- Closes the bottom of a drone's motor pod and cools the motor drive above it.
- Datum: centre of the pod's bottom face, z up.
- Opening: 76 mm round. Inside, two walls form a bay; they stand 60 mm apart, 62.6 mm over their outsides, and start at z 1.5. Air ducts outside the walls must stay open.
- Screw bosses for 2.2 mm tapping screws: (±33.5, ±10), from z 1.5.
- Six power transistors in a 39 mm row along x, centred on y -22. Their flat faces look down at z 21.4. A soft heat pad, 40 x 9 x 1.5 mm, goes against them and wants to be squeezed by about a quarter.
- The drive carries 20 A without end, 40 A for seconds.
- Rotor wash and rain below; condensation inside must get out.
- 300 a year.

The heat has to get from a row 21 mm up in the bay to the air below, so lid and heat sink are one piece of 1.5 mm sheet. The flat closes the bay, save for a narrow gap on the lip's side. From its edge a 40 mm wide lip rises beside the wall and bends in under the transistors, where it is 12 mm deep and carries the whole pad. Its top is at z 20.3, which leaves 1.1 mm for the 1.5 mm pad.

The two bends have an inside radius of 1.5 mm, equal to the sheet. 6061-T6 tends to crack at that; 5052-H32 doesn't, and it conducts heat far better than any plastic lid.

The flat is a 75.4 mm disc, trimmed straight on two sides to leave the ducts open: 31.3 mm from the centre, over the bay's wall, and 26.6 mm on the lip's side. Four 2.5 mm holes take the screws, and a 3 mm hole in the middle drains the bay. It is anodised black.

CAD program (build123d, mm):

```python
"""Pod cover."""

from build123d import *

BAY_W = 60
BAY_WALL = 1.3
COVER_D = 75.4
COVER_T = 1.5
COVER_HOLES = (67, 20)
PLATE_TOP = 34
DRIVE_STANDOFF = 10
BOARD_T = 1.6
DRIVE_Z = PLATE_TOP - DRIVE_STANDOFF
FET_Y, FET_H, BRIDGE_PITCH = 22, 1, 13  # the row of six transistors
THERMAL_PAD = (3 * BRIDGE_PITCH + 1, 9)
THERMAL_GAP = 1.1
COVER_LIP_Z, COVER_LIP_Y = DRIVE_Z - BOARD_T - FET_H - THERMAL_GAP, BAY_W / 2 - 0.4
CORNERS = [(1, 1), (-1, 1), (1, -1), (-1, -1)]


def grid(size):
    return [(sx * size[0] / 2, sy * size[1] / 2) for sx, sy in CORNERS]


def cover_outline():
    """The cover's flat, up to where its lip bends off."""
    with BuildSketch() as outline:
        Circle(COVER_D / 2)
        Rectangle(COVER_D, BAY_W + 2 * BAY_WALL, mode=Mode.INTERSECT)
        with Locations((0, 2 * COVER_T - COVER_LIP_Y)):
            Rectangle(COVER_D, 10, align=(Align.CENTER, Align.MAX), mode=Mode.SUBTRACT)
        Circle(1.5, mode=Mode.SUBTRACT)  # weep hole
        with Locations(*grid(COVER_HOLES)):
            Circle(1.25, mode=Mode.SUBTRACT)
    return outline.sketch


with BuildPart() as cover:  # the drive's heat sink: its lip reaches up under all six transistors
    with BuildSketch(Plane.YZ):
        with Locations((0, COVER_LIP_Z / 2)):
            RectangleRounded(2 * COVER_LIP_Y, COVER_LIP_Z, 2 * COVER_T)
            RectangleRounded(2 * (COVER_LIP_Y - COVER_T), COVER_LIP_Z - 2 * COVER_T, COVER_T, mode=Mode.SUBTRACT)
        with Locations((THERMAL_PAD[1] / 2 - FET_Y, 0)):
            Rectangle(COVER_D, COVER_D, align=(Align.MIN, Align.CENTER), mode=Mode.SUBTRACT)
    extrude(amount=THERMAL_PAD[0] / 2, both=True)
    extrude(cover_outline(), amount=COVER_T)

result = cover.part
```
